- Job: closes one end of a steel tube under a robot chassis and carries the bracket of a wheel's lower arm.
- Datum: centre of the tube's end; y fore and aft, z up.
- Tube: 60 (y) × 40 (z) mm outside, corner radius 3, wall 2. It is cut to suit this part, and nobody can reach inside it afterwards.
- Bracket: lies flat on the outer face. Its flange is 12 mm thick, with 9 mm holes at y = ±20, z = +4 for M8 × 20 screws put in from outside.
- Load: 320 N fore and aft, acting 96 mm out from the outer face; three times that when a wheel hits a kerb.
- Environment: yard dust and splashes; coated together with the body.
- Needed: 400 a year.

The screws need threads that can be reached from one side only. A plate only as thick as the tube's 2 mm wall would hold 1.6 turns of M8, so this one must be thick enough to be the nut.

In a kerb knock the two screws share 3 × 320 N × 96 mm. Over their 40 mm spacing that is 2.3 kN on one of them. An M8 × 20 reaches 8 mm past the bracket's flange, one diameter of thread. I make the plate 10 mm thick, so the screw ends 2 mm short of its back.

S235 welds readily to the tube. The outline is the tube's own, 60 × 40 with 3 mm corners. It is a flat laser cut, and both M8 threads are then drilled and tapped right through in a jig, at y = ±20 and 4 mm above the centre.

The part in CadQuery (millimetres):

```python
"""End plate; x points out of the tube, and x = 0 is the outer face, 10 mm out from the tube's end."""

import cadquery as cq

CLEARANCE = 75
KINGPIN_X = 232
BOX_W = 320
FLOOR_Z = 139
BEAM_W = 60
BEAM_R = 3
SILL_H = 40
SILL_END_T = 10
BALL_BACK = 11
LOWER_BALL_Z = CLEARANCE + BALL_BACK
ARM_RISE, FORK_REACH = 15, 39
ARM_HINGE = cq.Vector(BOX_W / 2 + FORK_REACH - KINGPIN_X, 0, LOWER_BALL_Z + ARM_RISE)
FORK_SCREWS = [(-20, 22), (20, 22)]

SILL_Z = FLOOR_Z - SILL_H / 2
END_PLATE_THREADS = [(y, ARM_HINGE.z + z - SILL_Z) for y, z in FORK_SCREWS]

result = (
    cq.Workplane("YZ")
    .rect(BEAM_W, SILL_H)
    .extrude(-SILL_END_T)
    .edges("|X")
    .fillet(BEAM_R)
    .faces(">X")
    .workplane(origin=(0, 0, 0))
    .pushPoints(END_PLATE_THREADS)
    .hole(8, SILL_END_T)
)
```
